Bottom half of a 200 x 290 mm bench power supply's case; 4,000 a year. It carries everything, plus 30 N stacked on top. Our moulds have no slides.

Datum: case middle at mid-height, rear at -y; the bench is at z -47.5.

- Main board: underside z -25; holes (±68; -88, 30, 95) and (-16; -12, 39).
- Upper half: 5.8 mm posts ending at z 15, at (±86, ±100), fixed from below.
- Rear plate: 2 mm, outer face y -137.6, notched 29.5 below mid-height at x -62.5, -7.5, 34.6, 72.5.
- Panel and bands: 1.2 mm tongues reach 3 mm behind the rim.
- Foot blocks: 38 x 25 at (±56.5, 73.5), screws at y 78, ±14 from each centre.
- Leg axles: y 66, z -41.7. Their 12 mm wide cams need a sprung surface 2.7 above the axle, lifted 1.1.
- Rear feet: 12 mm, (±56.5, -104).
- Rear wall: mains parts look out at x 17.5 (the inlet, whose 26.6 x 30.6 nose comes through the wall), 43.5 and 63, and a 50 mm fan on the rear plate blows air out at -35. It enters near the front. Openings up to 4 mm.

Everything hangs on this piece, so it is one injection moulding in flame-retardant ABS, mostly 2.4 mm thick, drawn straight down. The rear openings end at the seam, which spares slides.

Eight bosses with 2.2 mm pilots carry the board. Four hollow posts rise past the joint and end in flared cups that centre the upper posts; the screws go up inside them. Ribs with slots 24 mm high hold the rear plate upright before the case is closed. Other ribs back the tongues, most with sloped noses to lead them in.

The legs' springs are leaves cut in the floor, 18 mm wide and 19.7 long. Lifted 1.1 mm at 19 mm from the root, the strain is 1.5 × 2.4 × 1.1 / 19² = 1.1%, which ABS stands briefly. Each tip is bevelled at 35 degrees so that a returning cam lifts it. Lugs behind the axles take the open legs' thrust.

Air enters by fourteen 3.5 x 18 mm slots. A roof over each turns the air sideways into a cell, which keeps splashes down.

The part in FreeCAD (millimetres):

```python
"""Lower shell."""

import math
import FreeCAD as App
import Part
from FreeCAD import Vector

WIDTH, DEPTH, SEAM = 200, 290, 47.5
REAR_R, FRONT_R, BAY, BAY_DEPTH = 22, 28, 41, 3
EDGE, RIM, CROWN_FLAT, CROWN_R = 28.5, 10, 48, 105
RIM_DRAFT, RIM_R, GAP = 4, 1.5, 0.1
WALL, WAIST_WALL, DRAFT = 2.4, 1.7, 0.6
RIB, RIB_L, BAND_RIBS, BAY_RIB = 1.1, 10, (-85, -25, 35, 88, 113.5), 18
RIB_LAP, NOSE = 8, (2, 4)  # the ribs reach past the thin tongues, and their sloping noses lead the walls in
TOP = EDGE + RIM
WAIST, WAIST_LEAN, WAIST_END = 2.8, 4.5, -112
VENT_X, VENT_D, VENT_SLOTS, VENT_PITCH, VENT_W = -35, 51.5, 9, 5.8, 2.6
INLET_X, SELECTOR_X, ROCKER_X = 17.5, 43.5, 63
WINDOWS = [(INLET_X, 27.5, 31.5, 2.5), (SELECTOR_X, 11.5, 21.5, 0.5), (ROCKER_X, 11.5, 20.5, 0.5)]
INTAKE_Y, INTAKE_SLOTS, INTAKE_PITCH, INTAKE = 110, 14, 9.5, (3.5, 18)
HOOD, BAFFLE, SHUT_OFF = 4.4, 12, 3  # depths of the slots' roofs and of the walls round them, draft where steel meets steel
POSTS, POST_JOINT, POST_FLOOR, POST_CUP = [(x, y) for y in (-100, 100) for x in (-86, 86)], 15, 2.5, 2.5
BOSS_D, PILOT, CLEAR, HEAD_ROOM = 5.8, 2.2, 3.2, 6.4  # for 2.9 thread-forming screws
BOARD_PILOT = 9
BLOCK_PILOT = 7.5
TONGUE_IN = 3.8
BAY_BACK = DEPTH / 2 - BAY_DEPTH - TONGUE_IN
JACK_X = 63.5
LEG_X = 56.5
LEG_Y = 66
LEG_Z = 5.8
AXLE_D, CAM_W, CAM_R = 5, 12, 3.8
PAD, PAD_Z, LEAF_ROOT, LEAF_TIP, LEAF_W, LEAF_SLOT = (42, 34), 8.5, 19, -0.7, 18, 1.2  # root and tip lie so far ahead of the axle
LEAF_LEAD, LEAD_ANGLE = 1.2, 35  # the cam's nose lifts the leaf by this bevel, and so can't lock on its tip
BLOCK_Y = (-5, 20)
BLOCK_Z = 2
BLOCK_SCREWS = (-14, 14)
LUG_X, LUG_Y, LUG = 16.9, -4.7, (4.2, 4)  # lugs on the shell take the open leg's thrust from its axle
FOOT_D, FOOT_H, FOOT_AHEAD, REAR_FOOT_Y = 12, 3, 12, -104
BLOCK_HOLES = [(x + k, LEG_Y + FOOT_AHEAD) for x in (LEG_X, -LEG_X) for k in BLOCK_SCREWS]
PLATE_Y = -137.6
PLATE_T = 2
PLATE_H = 31.5
PLATE_SEAT = 29.5
PLATE_RIBS = (-62.5, -7.5, 34.6, 72.5)
LOWER_GRIP = 24
MAIN_Z = 22.5
MAIN_HOLES = [(x, y) for y in (-88, 30, 95) for x in (-68, 68)] + [(-16, -12), (-16, 39)]  # two carry the transformer


def tan(degrees):
    return math.tan(math.radians(degrees))


def edge_at(x):
    """Height of a rim's edge above the seam."""
    return EDGE - CROWN_R + math.sqrt(CROWN_R**2 - max(abs(x) - CROWN_FLAT, 0) ** 2)


SIDE_EDGE = edge_at(WIDTH / 2)


def placed(shape, places):
    """Copies of the shape, one at each place."""
    return [shape.translated(Vector(*place)) for place in places]


def row(pitch, count):
    """Places along x, centred on the origin."""
    return [((i - (count - 1) / 2) * pitch, 0) for i in range(count)]


def ring(*corners):
    """A closed wire, counterclockwise by way of corners (x, y, radius). Rounded corners are square."""
    pieces = []
    for x, y, r in corners:
        if r:
            start = {(True, True): 0, (False, True): 90, (False, False): 180, (True, False): 270}[x > 0, y > 0]
            centre = Vector(x - math.copysign(r, x), y - math.copysign(r, y), 0)
            arc = Part.makeCircle(r, centre, Vector(0, 0, 1), start, start + 90)
            pieces.append((arc.Vertexes[0].Point, arc.Vertexes[-1].Point, arc))
        else:
            pieces.append((Vector(x, y, 0), Vector(x, y, 0), None))
    edges = []
    for before, after in zip(pieces, pieces[1:] + pieces[:1]):
        edges.append(Part.makeLine(before[1], after[0]))
        if after[2]:
            edges.append(after[2])
    return Part.Wire(edges)


def drafted(plan, start, end, angle):
    """The plan drawn along z from start to end, narrowing on its way by the angle."""
    first = plan(0).translated(Vector(0, 0, start))
    last = plan(abs(end - start) * tan(angle)).translated(Vector(0, 0, end))
    return Part.makeLoft([first, last], True, True)


def peg(d, start, end, angle=DRAFT):
    """A boss or cored hole, d across at start and wider toward end."""
    height = abs(end - start)
    return Part.makeCone(d / 2, d / 2 + height * tan(angle), height, Vector(0, 0, start), Vector(0, 0, end - start))


def outline(side, end, inset):
    """The case's plan, drawn in at the sides and ends, with corners and bay to suit the inset."""

    def plan(draw):
        x, y = WIDTH / 2 - side - draw, DEPTH / 2 - end - draw
        bay = BAY + 0.4 * inset + draw * tan(22.5)
        front, rear = FRONT_R - inset - draw, REAR_R - inset - draw
        return ring(
            (x, y, front),
            (bay + BAY_DEPTH, y, 0),
            (bay, y - BAY_DEPTH, 0),
            (-bay, y - BAY_DEPTH, 0),
            (-bay - BAY_DEPTH, y, 0),
            (-x, y, front),
            (-x, -y, rear),
            (x, -y, rear),
        )

    return plan


def barrel(height):
    """The crowned section of the case, so much beyond the rims' edges, along the whole depth."""
    reach = WIDTH / 2 + 6
    middle = (CROWN_FLAT + reach) / 2

    def skin(x, side):
        return Vector(x, -DEPTH, side * (edge_at(x) + height))

    curves = [
        Part.LineSegment(skin(-CROWN_FLAT, 1), skin(CROWN_FLAT, 1)),
        Part.Arc(skin(CROWN_FLAT, 1), skin(middle, 1), skin(reach, 1)),
        Part.LineSegment(skin(reach, 1), skin(reach, -1)),
        Part.Arc(skin(reach, -1), skin(middle, -1), skin(CROWN_FLAT, -1)),
        Part.LineSegment(skin(CROWN_FLAT, -1), skin(-CROWN_FLAT, -1)),
        Part.Arc(skin(-CROWN_FLAT, -1), skin(-middle, -1), skin(-reach, -1)),
        Part.LineSegment(skin(-reach, -1), skin(-reach, 1)),
        Part.Arc(skin(-reach, 1), skin(-middle, 1), skin(-CROWN_FLAT, 1)),
    ]
    wire = Part.Wire([curve.toShape() for curve in curves])
    return Part.Face(wire).extrude(Vector(0, 2 * DEPTH, 0))


def dome(inset):
    """Half the case as a solid, so much under its skin."""
    angle = 1 if inset else RIM_DRAFT
    body = drafted(outline(inset - SIDE_EDGE * tan(angle), inset - EDGE * tan(angle), inset), GAP, TOP + 1, angle)
    body = body.common(barrel(RIM - inset)).Solids[0]
    # the top's outer edges, without the lines where its flat meets the crown
    edges = [e for e in body.Edges
             if e.BoundBox.ZMin > SIDE_EDGE and abs(abs(e.CenterOfMass.x) - CROWN_FLAT) > 0.01]
    return body.makeFillet(1 if inset else RIM_R, edges)


def hull(inset):
    """The lower half, upside down, with the pads for the foot blocks and rear feet."""
    block = drafted(pad_plan(inset), SEAM - PAD_Z - inset, EDGE, -5)
    foot = peg(FOOT_D + 3 - 2 * inset, SEAM - BLOCK_Z - inset, EDGE, 10)
    pads = placed(block, [(x, LEG_Y + sum(BLOCK_Y) / 2) for x in (-LEG_X, LEG_X)])
    pads += placed(foot, [(x, REAR_FOOT_Y) for x in (-LEG_X, LEG_X)])
    return dome(inset).multiFuse(pads).removeSplitter()


def rounded(size, radius=0):
    def plan(draw):
        x, y = size[0] / 2 - draw, size[1] / 2 - draw
        r = radius - draw if radius else 0
        return ring((x, y, r), (-x, y, r), (-x, -y, r), (x, -y, r))

    return plan


def pad_plan(inset):
    return rounded([side - 2 * inset for side in PAD], 4 - inset)


def nosed(rib, y, z):
    """Slopes the end that a rib has at z, on its side toward y = 0, where its edge is at y."""
    side, lean = math.copysign(1, y), math.radians(DRAFT)
    low = Vector(-2, y + side * NOSE[0], z)
    high = Vector(-2, y - side * NOSE[1] * math.sin(lean), z + NOSE[1] * math.cos(lean))
    beyond = (high - low) * 0.25
    low, high = low - beyond, high + beyond
    wedge = Part.Face(Part.makePolygon([low, high, Vector(-2, high.y, low.z), low]))
    return rib.cut(wedge.extrude(Vector(4, 0, 0)))


def wall_rib(start):
    """From start up to the cap, behind a wall whose back is at y = 0."""
    return drafted(rounded((RIB, RIB_L)), start, TOP, -DRAFT).translated(Vector(0, -RIB_L / 2 - 3 * GAP, 0))


def plate_rib(grip):
    """A funnelled slot for the rear plate. Its rear jaw runs the wall's whole height, as a side of the fan's duct."""

    def jaw(z):
        return PLATE_T / 2 + GAP + (PLATE_SEAT - z) * tan(DRAFT)

    start = PLATE_SEAT - grip
    rib = drafted(rounded((RIB, RIB_L + 3)), GAP, TOP, -DRAFT).translated(Vector(0, 2, 0))
    rib = rib.cut(drafted(rounded((4, PLATE_T + 2 * GAP)), PLATE_SEAT, 0, -DRAFT))
    rib = rib.cut(Part.makeBox(4, RIB_L, start, Vector(-2, 0, 0)))
    return nosed(nosed(rib, -jaw(GAP), GAP), jaw(start), start)


def half_shell(solid, grip):
    """What both shells share, open side down: cap, rim, half the rear wall and the locating ribs."""
    rear = drafted(rounded((WIDTH + 20, 60)), 0, TOP + 8, -1).translated(Vector(0, WAIST_END - 30, 0))
    under_rim = rear.common(drafted(outline(WAIST, WAIST, WAIST), 0, TOP, -WAIST_LEAN))
    behind_wall = rear.cut(drafted(outline(*[WAIST + WAIST_WALL] * 3), 0, TOP + 8, DRAFT))

    ribs = []
    start = SIDE_EDGE - RIB_LAP
    rib = nosed(wall_rib(start), -3 * GAP, start)
    for s in (-1, 1):
        turned = rib.rotated(Vector(0, 0, 0), Vector(0, 0, 1), -90 * s)
        ribs += placed(turned, [(s * (WIDTH / 2 - TONGUE_IN), y) for y in BAND_RIBS])
    start = edge_at(JACK_X) - RIB_LAP
    ribs += placed(nosed(wall_rib(start), -3 * GAP, start), [(s * JACK_X, BAY_BACK + BAY_DEPTH) for s in (-1, 1)])
    ribs += placed(wall_rib(EDGE), [(-BAY_RIB, BAY_BACK), (BAY_RIB, BAY_BACK)])
    plate_y = PLATE_Y + PLATE_T / 2
    ribs += placed(plate_rib(grip), [(x, plate_y) for x in PLATE_RIBS])
    closer = drafted(rounded((PLATE_RIBS[1] - PLATE_RIBS[0], RIB)), PLATE_H + 3 * GAP, TOP, -DRAFT)
    ribs += placed(closer, [(VENT_X, plate_y)])  # closes the duct at the plate's edge
    ribs = ribs[0].multiFuse(ribs[1:]).removeSplitter().common(barrel(RIM - WALL / 2))

    shell = solid(0).cut(barrel(0).cut(under_rim))
    shell = shell.cut(solid(WALL).cut(behind_wall))
    disc = Part.makeCylinder(VENT_D / 2, 10, Vector(VENT_X, -DEPTH / 2 - 2, 0), Vector(0, 1, 0))
    slot = rear_opening(VENT_W, VENT_D / 2 + 1)
    openings = [s.common(disc) for s in placed(slot, [(VENT_X + x, 0) for x, y in row(VENT_PITCH, VENT_SLOTS)])]
    for x, w, h, r in WINDOWS:
        openings += placed(window(w, h, r), [(x, 0)])
    return shell.cut(openings).fuse(ribs).removeSplitter()


def rear_opening(w, h):
    """A cutter for the rear wall, w wide at the seam and narrower toward its top."""
    y, top = -DEPTH / 2 - 1, w / 2 - h * tan(DRAFT)
    points = [Vector(-w / 2, y, 0), Vector(w / 2, y, 0), Vector(top, y, h), Vector(-top, y, h)]
    return Part.Face(Part.makePolygon(points + points[:1])).extrude(Vector(0, 8, 0))


def window(w, h, r):
    half = rear_opening(w, h / 2)
    corners = [e for e in half.Edges if e.CenterOfMass.z > h / 2 - 0.01 and e.BoundBox.YLength > 7]
    return half.makeFillet(r, corners)


def intake_slots():
    slot = drafted(rounded(INTAKE), TOP, TOP - HOOD, SHUT_OFF)
    return placed(slot, [(x, INTAKE_Y) for x, y in row(INTAKE_PITCH, INTAKE_SLOTS)])


def baffle():
    """Each intake slot opens sideways, under a roof, into a cell of its own."""
    cell, roof = INTAKE_PITCH - RIB, INTAKE[0] - 0.45
    places = row(INTAKE_PITCH, INTAKE_SLOTS)
    cells = drafted(rounded((INTAKE_SLOTS * INTAKE_PITCH + RIB, INTAKE[1] + 2 * RIB)), TOP - BAFFLE, TOP, -DRAFT)
    low = drafted(rounded((cell, INTAKE[1])), TOP - BAFFLE, TOP - HOOD - RIB, DRAFT)
    high = drafted(rounded((cell - roof, INTAKE[1])), TOP - BAFFLE, TOP, DRAFT).translated(Vector(roof / 2, 0, 0))
    cells = cells.cut(placed(low, places)).cut(placed(high, places))
    return cells.translated(Vector((cell - INTAKE[0]) / 2, INTAKE_Y, 0))


pad, leaves = SEAM - PAD_Z, [(x, LEG_Y + LEAF_TIP) for x in (-LEG_X, LEG_X)]

posts = baffle().multiFuse(
    placed(peg(HEAD_ROOM + 3, -POST_JOINT - POST_CUP, TOP), POSTS)
    + placed(peg(BOSS_D, SEAM - MAIN_Z, TOP), MAIN_HOLES)
)
posts = posts.cut(placed(peg(BOSS_D + 0.3, -POST_JOINT, -POST_JOINT - POST_CUP, 15), POSTS))  # centres the upper post
posts = posts.cut(placed(peg(PILOT, SEAM - MAIN_Z + BOARD_PILOT, SEAM - MAIN_Z), MAIN_HOLES))
posts = posts.common(barrel(RIM - WALL / 2))

# built upside down
shell = half_shell(hull, LOWER_GRIP).fuse(posts).removeSplitter()
shell = shell.cut(intake_slots())
shell = shell.cut(placed(peg(HEAD_ROOM, POST_FLOOR - POST_JOINT, TOP), POSTS))
shell = shell.cut(placed(Part.makeCylinder(CLEAR / 2, 2 * TOP, Vector(0, 0, -TOP)), POSTS))

shell = shell.multiFuse(placed(peg(BOSS_D, pad - BLOCK_PILOT - 1.5, pad - 1), BLOCK_HOLES))
shell = shell.cut(placed(peg(PILOT, pad - BLOCK_PILOT, pad), BLOCK_HOLES))
lug = drafted(rounded(LUG), pad, SEAM - LEG_Z + AXLE_D / 2, DRAFT)
shell = shell.multiFuse(placed(lug, [(x + s * LUG_X, LEG_Y + LUG_Y) for x in (-LEG_X, LEG_X) for s in (-1, 1)]))
shell = shell.removeSplitter()
shell = shell.cut(placed(Part.makeCylinder(FOOT_D / 2 + 0.2, 1),
                         [(x, REAR_FOOT_Y, SEAM - FOOT_H) for x in (-LEG_X, LEG_X)]))

# the leaves that ride on the legs' cams
length = LEAF_ROOT - LEAF_TIP
slot = Part.makeBox(LEAF_W + 2 * LEAF_SLOT, length + LEAF_SLOT, 5, Vector(-LEAF_W / 2 - LEAF_SLOT, -LEAF_SLOT, pad - 4))
slot = slot.cut(Part.makeBox(LEAF_W, length, 5, Vector(-LEAF_W / 2, 0, pad - 4)))
shell = shell.cut(placed(slot, leaves))
corner = Vector(-LEAF_W / 2, 0, pad)
bevel = Part.Face(Part.makePolygon([
    corner,
    corner + Vector(0, 0, -LEAF_LEAD * tan(LEAD_ANGLE)),
    corner + Vector(0, LEAF_LEAD, 0),
    corner,
])).extrude(Vector(LEAF_W, 0, 0))
shell = shell.cut(placed(bevel, leaves))
# room for the cam's nose behind the leaf's tip
room = Part.makeBox(CAM_W + 1, CAM_R, CAM_R, Vector(-(CAM_W + 1) / 2, -CAM_R, SEAM - LEG_Z - CAM_R - GAP))
shell = shell.cut(placed(room, leaves))

result = shell.removeSplitter().mirror(Vector(0, 0, 0), Vector(0, 0, 1))
Part.show(result)
```
